The battery of a small hexacopter rides on this top plate, held by 20 mm straps. Taking the aircraft's centre as datum, +y forward and everything mirrored about x = 0, the plate rests on 5.5 mm posts with M3 threads at (19, 77), (30, 0), (20.0, -47.8) and (14.6, -70.5) mm. At the nose, an upright 1.5 mm panel locates in it with 6 mm wide tabs centred at (5, 87.5), and the tail carries an SMA aerial socket. Propellers of 127 mm diameter may turn at its height about (98.4, 113.2), (149.0, -17.2) and (70.0, -132.7), so it must stay well clear of them. At full thrust the load on it is below 22 N. Yearly need is 2,000, for dry outdoor flying, with low weight and cost.

The propellers and the posts set the outline between them. The deck is 176 mm long and 70 mm wide at the middle posts, and narrows to 52 mm ahead of them. Its tail corners come closest to a propeller, about 11 mm outside the disc.

Eight posts support it, and 1.5 mm FR4 is my choice for a load below 22 N. It is drilled and routed, with 3.2 mm holes for the post screws.

Three pairs of 3 x 20.5 mm slots let the battery strap sit forward or aft, to trim the balance. The forward pairs keep 5.5 mm of laminate outside them at the narrow part. The aerial socket gets a 6.5 mm hole on the centre line, 67 mm behind the datum. The panel's tabs drop into 6.2 x 1.7 mm slots with round corner reliefs. Three windows on the centre line save mass.

The part in FreeCAD (millimetres):

```python
"""Deck."""

import FreeCAD as App
import Part
from FreeCAD import Vector
from math import cos, radians, sin, tan

PLATE_T = 1.5
SCREW_HOLE_D = 3.2  # clearance for the M3 post screws
CORNER_R = 1.2  # just over the radius of a 2 mm router bit
SLOT_W, STRAP_L, TIE_L = 3, 20.5, 12.5  # slots for a 20 mm strap and for cable ties
MOTOR_CIRCLE_R = 150
MOTOR_STEP = 55.6  # 140 mm between neighbours, for 127 mm propellers
SHORT_REACH, LONG_REACH = 70, 84.5  # motor axis to the root's bolt pair
STATIONS = {"rear": (0.5, -59.5, LONG_REACH), "side": (1.5, -8.5, LONG_REACH), "front": (2.5, 34, SHORT_REACH)}  # steps from the tail, arm's heading, reach
BOLT_PITCH, BOLT_APEX = 11, 14
NOSE = [(0, 95, 85), (20.5, 90.5, 2), (22.5, 86, 2)]
DECK_EDGE = [*NOSE, (29, 83, 4), (33, 76, 6), (26, 60, 60), (26, 22, 30), (35, 8, 8), (35, -4, 8), (26, -14, 18), (26, -38, 40), (33.5, -57, 4),
             (19, -63, 5), (19, -74, 4), (14.5, -83.5, 2)]  # half outline from the nose to the tail: x, y, corner radius
POSTS = [(19, 77), (30, 0), (14.6, -70.5)]
LONG_WINDOW = [(0, 17.5), (5.3, 13), (5.3, -11), (0, -14.5)]  # about its own middle
TAB_W, TAB_X, TAB_PLAY, RELIEF_D = 6, 5, 0.2, 2  # the play takes 0.075 on the sheet and 0.1 on the routing
CAMERA_Y = 87.5
BULKHEAD_SLOT_L, BULKHEAD_Y, BULKHEAD_RELIEF_D = 15, -75, 3  # spare slot in the deck's tail
AERIAL_D, AERIAL_Y = 6.5, -67  # SMA bulkhead socket
DECK_SLOTS = [(19, 60, STRAP_L), (19, 30, STRAP_L), (20, -4.5, STRAP_L), (14, -2, TIE_L)]
DECK_HOLE = (17, -26)
DECK_WINDOW_YS = (60, 21, -18)


def both_sides(points):
    """Each point and its mirror image about x = 0."""
    return [(side * x, y) for x, y, *_ in points for side in (1, -1)]


def closed(half):
    """A half outline, followed by its mirror image."""
    return [*half, *((-x, *rest) for x, *rest in reversed(half) if x)]


def arm_place(station, side):
    """The motor axis and heading of an arm; side is 1 on +x, -1 on -x."""
    steps, heading, _ = STATIONS[station]
    angle = radians(steps * MOTOR_STEP)
    return App.Placement(Vector(side * MOTOR_CIRCLE_R * sin(angle), -MOTOR_CIRCLE_R * cos(angle), 0),
                         App.Rotation(Vector(0, 0, 1), heading if side > 0 else 180 - heading))


def root_holes(reach):
    """The bolt pair and the apex hole of an arm."""
    return [(-reach, BOLT_PITCH / 2), (-reach, -BOLT_PITCH / 2), (-reach - BOLT_APEX, 0)]


def root_points(station, side):
    """The same three holes from the aircraft's centre; a post stands at the third one of each rear arm."""
    place = arm_place(station, side)
    points = [place.multVec(Vector(x, y, 0)) for x, y in root_holes(STATIONS[station][2])]
    return [(p.x, p.y) for p in points]


ROOT_POST_POINTS = [root_points("rear", side)[2] for side in (1, -1)]
POST_POINTS = both_sides(POSTS)
TAB_POINTS = both_sides([(TAB_X, CAMERA_Y)])


def rounded(corners):
    """A face through corners (x, y, radius); with no radius given, a corner has the router's."""
    points = [Vector(c[0], c[1], 0) for c in corners]
    arcs = []
    for i, corner in enumerate(corners):
        r = corner[2] if len(corner) > 2 else CORNER_R
        p = points[i]
        back = (points[i - 1] - p).normalize()
        ahead = (points[(i + 1) % len(points)] - p).normalize()
        half_angle = back.getAngle(ahead) / 2
        inward = (back + ahead).normalize()
        setback = r / tan(half_angle)
        arcs.append((p + back * setback, p + inward * (r / sin(half_angle) - r), p + ahead * setback))
    edges = []
    for i, (start, middle, end) in enumerate(arcs):
        edges.append(Part.Arc(start, middle, end).toShape())
        edges.append(Part.LineSegment(end, arcs[(i + 1) % len(arcs)][0]).toShape())
    return Part.Face(Part.Wire(edges))


def slots(pairs):
    """Mirrored pairs of strap and tie slots (x, y, length)."""
    cuts = []
    for x, y, length in pairs:
        w, h = SLOT_W / 2, length / 2
        slot = rounded([(-w, -h), (w, -h), (w, h), (-w, h)])
        cuts += [slot.translated(Vector(px, py, 0)) for px, py in both_sides([(x, y)])]
    return cuts


def tab_slot(length, relief_d):
    """A slot for a plate's square tab, with a relief at each corner."""
    x, y, r = length / 2, (PLATE_T + TAB_PLAY) / 2, relief_d / 2
    inner = x - relief_d
    return Part.Face(Part.Wire([
        Part.LineSegment(Vector(x, -y, 0), Vector(x, y, 0)).toShape(),
        Part.Arc(Vector(x, y, 0), Vector(x - r, y + r, 0), Vector(inner, y, 0)).toShape(),
        Part.LineSegment(Vector(inner, y, 0), Vector(-inner, y, 0)).toShape(),
        Part.Arc(Vector(-inner, y, 0), Vector(r - x, y + r, 0), Vector(-x, y, 0)).toShape(),
        Part.LineSegment(Vector(-x, y, 0), Vector(-x, -y, 0)).toShape(),
        Part.Arc(Vector(-x, -y, 0), Vector(r - x, -y - r, 0), Vector(-inner, -y, 0)).toShape(),
        Part.LineSegment(Vector(-inner, -y, 0), Vector(inner, -y, 0)).toShape(),
        Part.Arc(Vector(inner, -y, 0), Vector(x - r, -y - r, 0), Vector(x, -y, 0)).toShape(),
    ]))


piece = rounded(closed(DECK_EDGE)).extrude(Vector(0, 0, PLATE_T))

openings = slots(DECK_SLOTS)
openings += [rounded(closed(LONG_WINDOW)).translated(Vector(0, y, 0)) for y in DECK_WINDOW_YS]
openings += [tab_slot(TAB_W + TAB_PLAY, RELIEF_D).translated(Vector(x, y, 0)) for x, y in TAB_POINTS]
openings.append(tab_slot(BULKHEAD_SLOT_L, BULKHEAD_RELIEF_D).translated(Vector(0, BULKHEAD_Y, 0)))
cuts = [face.extrude(Vector(0, 0, PLATE_T)) for face in openings]

for x, y in POST_POINTS + ROOT_POST_POINTS + both_sides([DECK_HOLE]):
    cuts.append(Part.makeCylinder(SCREW_HOLE_D / 2, PLATE_T, Vector(x, y, 0)))
cuts.append(Part.makeCylinder(AERIAL_D / 2, PLATE_T, Vector(0, AERIAL_Y, 0)))

result = piece.cut(cuts)
Part.show(result)
```
